Under the rear of a robot's turning column hangs a small electronics box, with two cable hoses held beside it. One carrier is wanted for all three, 2,000 a year.

Datum: the middle of the column's pad, which faces down; x and y lie in the pad, in mm.
- Column: four M8 threads at x = -20 and 10, y = ±35.
- Box: 140 × 166, centred on (-50, -140), about 2 kg. Two M6 screws at (-10, -200) and (-10, -80), put in from inside the box.
- Hose clamps: feet 68 × 32, centred on (-72, 84) and (-72, 8), each with two M6 screws 50 apart along x.
- Box and clamps are fitted from below, with the carrier already on the column. Nobody can hold a nut above it.
- Factory air, some oil and weld spatter.

With no access from above, the six M6 screws need threads in the carrier itself. That sets the thickness: 6.35 mm plate gives a thread about one diameter long.

Strength hardly matters. The box's 2 kg hangs 105 mm from the nearest column screws, and the 1.4 kg of plate beyond those screws hangs 95 mm from them. Together that is 3.3 Nm. Less the two screw holes, the section there is 128 × 6.35 mm, which gives about 4 MPa.

The outline is a plain rectangle of 146 × 329 mm with 12 mm corners. It backs the whole box and both clamp feet. S355 sheet is laser-cut with the four 9 mm holes for the column's M8 screws, the M6 threads are tapped in a jig, and the plate is powder-coated. Its seats on the column and under the box are masked, so that the box is earthed. It needs no bend.

The model, in CadQuery:

```python
"""Shelf. z = 0 is its face on the column's pad, and z points down, toward box and clamps."""

import cadquery as cq

CLAMP_PITCH = 50
SHELF_HOLES = [(x, y) for x in (-20, 10) for y in (-35, 35)]
SHELF_THICK = 6.35
SHELF_CLAMPS = [(-72, y) for y in (84, 8)]
BOX_PLACE = (-50, -140)
BOX_FEET = [(40, y) for y in (-60, 60)]

threaded = [(x + dx, y) for x, y in SHELF_CLAMPS for dx in (-CLAMP_PITCH / 2, CLAMP_PITCH / 2)]
threaded += [(BOX_PLACE[0] + x, BOX_PLACE[1] + y) for x, y in BOX_FEET]

result = (
    cq.Workplane("XY")
    .box(24 + 122, 105 + 224, SHELF_THICK, centered=False)
    .translate((-122, -224, 0))
    .edges("|Z")
    .fillet(12)
    .faces(">Z")
    .workplane(origin=(0, 0, 0))
    .pushPoints(SHELF_HOLES)
    .hole(9)
    .faces(">Z")
    .workplane(origin=(0, 0, 0))
    .pushPoints(threaded)
    .hole(6)
)
```
